- Half of a split, geared nut that moves three chuck jaws; a matching half completes the ring. 100,000 a year.
- Datum: chuck axis, nose face z = 0, rear positive.
- Body: shoulders at z = 22.5 and 36; step 27.9 mm across to z = 25, then 22 mm.
- Jaws at 0°, 120° and 240°: right-hand conical thread, lead 2 mm, pitch radius 4.5 mm + z·tan 15°. Grooves are 1.1 mm wide at the root, 0.75 mm inside the pitch cone; crests 0.4 mm outside; flanks 6°. Groove centres: z = 28.2 mm at 0°, rising 2 mm a turn.
- Sleeve: bore 39 JS7, from the rear, front face at z = 28. It alone clamps the halves.
- Key: 12 teeth, axis radial at z = 17.5. Tips 7 mm from it at chuck radius 15.6, 8.75 mm at 22.1. Flank arcs of 4 mm radius; ratio 2.5.
- Loads: 620 N on a tooth, 2.9 kN rearward on the whole ring. Greased.

Bevel teeth, a taper and a keyed joint in one small piece suit pressing and sintering. The tooth gaps open forward, along the pressing direction. The conical thread can't be pressed, so it is cut afterwards with the two halves paired.

A ratio of 2.5 to the key's 12 teeth makes 30 on the ring, 15 on this half. Both joints run through the middle of a gap and split no tooth. A vee ridge at 16.5 mm radius and a vee groove at 17.5 mm locate the other half and fit only that one.

A collar of 31 mm outside and 28 mm bore ties the teeth together and runs on the body's step with 0.1 mm play. The half is 13.4 mm long, which leaves 0.1 mm end play.

The sleeve seat is 39.05 mm (js6), 0.03 to 0.07 mm tight, with a 1 mm lead-in. A 42 mm rim stops the sleeve. The thin ends of the thread are milled away.

The model, in FreeCAD:

```python
"""Nut half A of the geared nut. Its middle lies on +X here, and at 6° on the closed chuck, so the chuck's 0° is at -6° here."""

import math

import FreeCAD as App
import Part
from FreeCAD import Vector

NOSE_L = 22.5
KEY_HOLE_Z = 17.5
THRUST_Z = 36
BODY_L = 60
JAW_ANGLE = 15
LEAD, TURNS, THREAD_R = 2, 11, 4.5  # turns from closed to open; pitch radius at z = 0
ADDENDUM, DEDENDUM = 0.4, 0.75
NUT_GROOVE_W = 0.8
FLANK_ANGLE = 6
NUT_PLACES = (6, 186)  # the halves are pressed singly and finished as a pair, not cracked from a ring
VEE, VEE_RADII = 0.6, (16.5, 17.5)  # vees key the joints as a crack would, and fit only half A to half B
NUT_D, NUT_TEETH, TOOTH_TIP_D, TOOTH_DROP = 42, 30, 41, 1.2
RING_GAP = {15: (((1.32, 4.8), (0.8, 5.8), (0.6, 6.8)), 7.2), 21.5: (((2.15, 6.3), (1.38, 7.5), (0.77, 8.7)), 9.2)}
RIM_Z, RIM_LAND = 26.7, 0.2  # the flat on which the toothed punch ends
SEAT_D, SEAT_GRIP, LEAD_IN, LEAD_IN_L = 39, 0.05, 0.25, 1  # press fit, 0.03 to 0.07 tight at JS7/js6
COLLAR_D, COLLAR_BORE, END_PLAY = 31, 28, 0.1  # the collar joins the teeth, and runs on the body's step
NUT_THREAD_Z, CUTTER_D, BLUNT_ARC = 26.8, 12, 60  # the thread's thin ends are milled away
SLEEVE_Z = 28
SLOPE, FLARE = math.tan(math.radians(JAW_ANGLE)), math.tan(math.radians(FLANK_ANGLE))
PITCH = LEAD / math.cos(math.radians(JAW_ANGLE))  # along a jaw
NUT_Z = NOSE_L + END_PLAY
SEAT_R = (SEAT_D + SEAT_GRIP) / 2
NUT_TURNS = range(TURNS - 2, TURNS + 5)
SHOULDER_Z = NUT_THREAD_Z - TURNS * LEAD
AXIS = Vector(0, 0, 1)


def cone(z, height):
    """The point (r, z) at a height above the thread's pitch cone."""
    return THREAD_R + z * SLOPE + height, z


def turned(*profile):
    """A solid of revolution from points (r, z)."""
    points = [Vector(-r, 0, z) for r, z in profile]
    face = Part.Face(Part.makePolygon(points + points[:1]))
    return face.revolve(Vector(0, 0, 0), AXIS, 360)


def first_groove(place):
    """The middle of the first groove of the jaw at that angle: a third of a lead further back from jaw to jaw."""
    return SHOULDER_Z + LEAD * (0.7 + place / 360)


def blunt_ends():
    """Radius, middle and starting angle of the two cuts that take the feather edges off the nut's thread."""
    for face, inward in ((NUT_THREAD_Z, 1), (THRUST_Z, -1)):
        feather = 360 * (face - inward * (LEAD - NUT_GROOVE_W) / 2 - first_groove(0)) / LEAD
        root = cone(max(face, face + inward * NUT_GROOVE_W), DEDENDUM)[0]
        yield root, face + inward * NUT_GROOVE_W / 4, min(feather, feather + inward * BLUNT_ARC) % 360


def coil(r, z, width, side):
    """One turn of conical thread groove whose root starts on -X at (r, z); it opens outward (side 1) or inward (-1)."""
    root, mouth = width / 2, width / 2 + LEAD * FLARE
    # on a cone, makeHelix measures pitch and height along the slope
    helix = Part.Wire(Part.makeHelix(PITCH, PITCH, r, JAW_ANGLE).Edges)
    profile = Part.makePolygon([
        Vector(r, 0, -root), Vector(r, 0, root),
        Vector(r + side * LEAD, 0, mouth), Vector(r + side * LEAD, 0, -mouth),
        Vector(r, 0, -root),
    ])
    groove = helix.makePipeShell([profile], True, True)
    groove.rotate(Vector(0, 0, 0), AXIS, 180)
    groove.translate(Vector(0, 0, z))
    return groove


def ring_gap():
    """One tooth gap of the nut."""
    sections = []
    for r, (flank, root) in RING_GAP.items():
        mouth, middle, foot = [Vector(r, y, KEY_HOLE_Z + z) for y, z in flank]
        mouth_2, middle_2, foot_2 = [Vector(r, -y, KEY_HOLE_Z + z) for y, z in flank]
        sections.append(Part.Wire([
            Part.Arc(mouth, middle, foot).toShape(),
            Part.Arc(foot, Vector(r, 0, KEY_HOLE_Z + root), foot_2).toShape(),
            Part.Arc(foot_2, middle_2, mouth_2).toShape(),
            Part.LineSegment(mouth_2, mouth).toShape(),
        ]))
    return Part.makeLoft(sections, True, False)


def gear_ring(bore, *outline):
    """A ring with the bevel teeth and the collar; the outline runs from the sleeve's shoulder round to the collar's bore."""
    collar = (bore / 2, NUT_THREAD_Z), (bore / 2, NUT_Z), (COLLAR_D / 2, NUT_Z)
    ring = turned(*collar, (TOOTH_TIP_D / 2, NUT_Z + TOOTH_DROP), (NUT_D / 2 - RIM_LAND, RIM_Z), (NUT_D / 2, RIM_Z),
                  (NUT_D / 2, SLEEVE_Z), *outline)
    gap = ring_gap()
    for i in range(NUT_TEETH):
        ring = ring.cut(gap.rotated(Vector(0, 0, 0), AXIS, 90 + i * 360 / NUT_TEETH))
    return ring.fuse(turned(*collar, (COLLAR_D / 2, NUT_THREAD_Z)))


def nut_side(place):
    """All that lies on one half's side of the nut's two keyed joints."""
    ridge, groove = VEE_RADII if place == NUT_PLACES[0] else VEE_RADII[::-1]
    outline = [
        (0, -NUT_D), (NUT_D, -NUT_D), (NUT_D, NUT_D), (0, NUT_D),
        (0, ridge + VEE), (-VEE, ridge), (0, ridge - VEE),
        (0, -groove + VEE), (VEE, -groove), (0, -groove - VEE),
        (0, -NUT_D),
    ]
    face = Part.Face(Part.makePolygon([Vector(x, y, 0) for x, y in outline]))
    return face.extrude(Vector(0, 0, BODY_L))


def polar(r, angle):
    """The point at that radius and angle."""
    return Vector(r * math.cos(math.radians(angle)), r * math.sin(math.radians(angle)), 0)


def blunt_cut(r, z, start):
    """The path of the cutter: a curved slot that reaches out to radius r, with its middle at z."""
    end, half = start + BLUNT_ARC, start + BLUNT_ARC / 2
    inner, middle = r - CUTTER_D, r - CUTTER_D / 2
    slot = Part.Wire([
        Part.Arc(polar(r, start), polar(r, half), polar(r, end)).toShape(),
        Part.Arc(polar(r, end), polar(middle, end) + polar(CUTTER_D / 2, end + 90), polar(inner, end)).toShape(),
        Part.Arc(polar(inner, end), polar(inner, half), polar(inner, start)).toShape(),
        Part.Arc(polar(inner, start), polar(middle, start) + polar(CUTTER_D / 2, start - 90), polar(r, start)).toShape(),
    ])
    cut = Part.Face(slot).extrude(Vector(0, 0, NUT_GROOVE_W))
    cut.translate(Vector(0, 0, z - NUT_GROOVE_W / 2))
    return cut


place = NUT_PLACES[0]

nut = gear_ring(COLLAR_BORE, (SEAT_R, SLEEVE_Z), (SEAT_R, THRUST_Z - LEAD_IN_L), (SEAT_R - LEAD_IN, THRUST_Z),
                cone(THRUST_Z, -ADDENDUM), cone(NUT_THREAD_Z, -ADDENDUM))
nut = nut.common(nut_side(place)).removeSplitter()
for turn in NUT_TURNS:
    nut = nut.cut(coil(*cone(first_groove(place) + turn * LEAD, DEDENDUM), NUT_GROOVE_W, -1))
for r, z, start in blunt_ends():
    nut = nut.cut(blunt_cut(r, z, start - place))

result = nut
Part.show(result)
```
